Under a drone's battery tray, this body holds the two steel barrels of a fishing-line release. Measure from the centre of the tray's underside, where four M3 screws come down at 16 mm to each side and 7 mm fore and aft. The barrels lie end to end across the craft, on an axis 44.5 mm lower. From the middle outward each is 10 mm across up to 7 mm, then 12.1 mm up to 25 mm. Springs push them outward with up to 47 N. A 2 x 20 mm dowel must lie across each, fore and aft, 10 mm from the middle and 6.25 mm above the axis. It lies in a groove round the barrel, 2.15 mm wide and 10.3 mm across at the bottom. A steel loop, 25 mm across, hangs between them and pulls down with up to 67 N. A flat cover closes the nose side, on four 2.2 mm thread-forming screws 32 mm to each side, 4.5 and 29 mm below the tray. The body must stay within 60 mm of the tray. It lives in salt spray, and 300 are needed a year.

At 300 a year a mould with side cores for crossing bores would not pay, so I print it in PA12, which salt water does not attack.

It is a box 73 x 28 x 43 mm, open toward the nose, with 2.5 mm walls and a 3.5 mm floor. Four bosses inside the roof take melted-in M3 inserts. Two round keeps under the floor hold the barrels, which brings the depth to 52.5 mm.

Each keep has a 12 mm bore that grips the barrel and a shoulder 7 mm from the middle that sets its depth. The grip is only 0.1 mm and a print can be 0.2 mm out, so the bore, drawn at its finished 12 mm, is printed at 11.6 mm and reamed. A bottoming reamer cuts right down to the shoulder, so that the barrel still meets it. The springs push away from that shoulder, so the grip alone is not trusted. A boss inside the box carries the dowel in a 1.95 mm hole, drilled in a jig. The dowel's end stands out 3.5 mm for pliers, and the cover stops it from working out.

Between the keeps an 8 mm gap runs up through the floor. It gives the loop room and drains the box, all but the two rear corners. There the dowel bosses and the keeps' rounded tops would dam up water 3 mm deep, so each corner has its own 4 mm hole down through the floor, 30 mm to the side and 9 mm aft of the middle.

The part in build123d (millimetres):

```python
"""Release housing. Open at the nose side; z = 0 is the underside of the box. Two keeps under it hold the barrels."""

import math
from build123d import *

QUADRANTS = ((1, 1), (-1, 1), (-1, -1), (1, -1))
PILOT = 1.8
LEAD_IN = 0.4
BREAK = 0.3
TRAY_Z = 141
CASE = (73, 28, 43)
CASE_WALL = 2.5
CASE_FLOOR = 3.5
CASE_Z = TRAY_Z - CASE[2]
INSERT_D = 4
CASE_SCREWS = [(sx * 16, sy * 7) for sx, sy in QUADRANTS]
LID_SCREWS = [(sx * 32, z) for sx in (1, -1) for z in (14, 38.5)]
BALL_Z = 96.5
BARREL_D = 12  # as reamed; the keeps' bores are printed at 11.6
BARREL_TO = 25
BARREL_NOSE_D, BARREL_SHOULDER = 10, 7
BARREL_GROOVE_X = 10
BARREL_GROOVE_D = 10.3
BARREL_PIN_D, BARREL_PIN_L, BARREL_PIN_HOLE, BARREL_PIN_PLAY = 2, 20, 1.95, 0.1
BARREL_PIN_Y, PIN_BOSS_Y, PIN_BOSS_W = -12.5, -9, 5.6  # the pin's end stands out, to be drawn with pliers
BARREL_PINS = [(s * BARREL_GROOVE_X, BALL_Z - CASE_Z + (BARREL_GROOVE_D + BARREL_PIN_D) / 2 + BARREL_PIN_PLAY) for s in (1, -1)]  # x and z in the housing
PIN_HOLE_DEPTH = BARREL_PIN_Y + BARREL_PIN_L - PIN_BOSS_Y
KEEP_D = 16
KEEP_FROM = 4
CASE_DRAIN_D, CASE_DRAINS = 4, [(s * 30, 9) for s in (1, -1)]  # in the rear corners, which the keeps' tops dam up
UP = (Align.CENTER, Align.CENTER, Align.MIN)
DOWN = (Align.CENTER, Align.CENTER, Align.MAX)


def side_plane(y):
    """The x-z plane at y; it extrudes toward -y."""
    return Plane.XZ.offset(-y)


width, depth, height = CASE
axis = BALL_Z - CASE_Z
with BuildPart() as case:
    Box(*CASE, align=UP)
    fillet(case.edges().filter_by(Axis.Y).group_by(Axis.Z)[0], 1.5)
    with BuildSketch(side_plane(depth / 2 - CASE_WALL)):
        with Locations((0, CASE_FLOOR)):
            RectangleRounded(width - 2 * CASE_WALL, height - CASE_WALL - CASE_FLOOR, 2, align=(Align.CENTER, Align.MIN))
        with Locations(*[(x + math.copysign(2, x), z) for x, z in LID_SCREWS]):
            SlotCenterToCenter(4, 6, mode=Mode.SUBTRACT)
    extrude(amount=depth, mode=Mode.SUBTRACT)
    with Locations(*[(x, y, height) for x, y in CASE_SCREWS]):
        Cylinder(4.2, 7.5, align=DOWN)
        Hole(INSERT_D / 2, 7.5)
    with Locations(side_plane(-depth / 2)), Locations(*LID_SCREWS):
        Hole(PILOT / 2, 8)
    with BuildSketch(Plane.YZ):
        with Locations((0, axis)):
            Circle(KEEP_D / 2)
        split(bisect_by=Plane.ZX)
    extrude(amount=width / 2 - CASE_WALL, both=True)
    with Locations(Plane.YZ), Locations((0, axis)):
        Hole(BARREL_D / 2 + 0.3)
    with BuildSketch(side_plane(depth / 2)), Locations(*BARREL_PINS):
        Circle(PIN_BOSS_W / 2)
        Rectangle(PIN_BOSS_W, PIN_BOSS_W / 2, align=(Align.CENTER, Align.MAX))
    extrude(amount=depth / 2 - PIN_BOSS_Y)
    for side in (1, -1):
        with BuildSketch(Plane.YZ.offset(side * KEEP_FROM)), Locations((0, axis)):
            Circle(KEEP_D / 2)
            Rectangle(KEEP_D, -axis, align=(Align.CENTER, Align.MIN))
            Circle(BARREL_NOSE_D / 2 + 0.2, mode=Mode.SUBTRACT)
        extrude(amount=side * (BARREL_TO - KEEP_FROM))
        with Locations(Pos(side * BARREL_TO, 0, axis) * Rot(0, side * 90, 0)):
            CounterSinkHole(BARREL_D / 2, BARREL_D / 2 + LEAD_IN, BARREL_TO - BARREL_SHOULDER, 90)
    with Locations(side_plane(PIN_BOSS_Y)), Locations(*BARREL_PINS):
        CounterSinkHole(BARREL_PIN_HOLE / 2, BARREL_PIN_HOLE / 2 + BREAK, PIN_HOLE_DEPTH, 90)
    Box(2 * KEEP_FROM, KEEP_D + 2, KEEP_D, mode=Mode.SUBTRACT)  # room for the loop, and the main drain
    with Locations(*CASE_DRAINS):
        Hole(CASE_DRAIN_D / 2, CASE_FLOOR + 1)

result = case.part
```
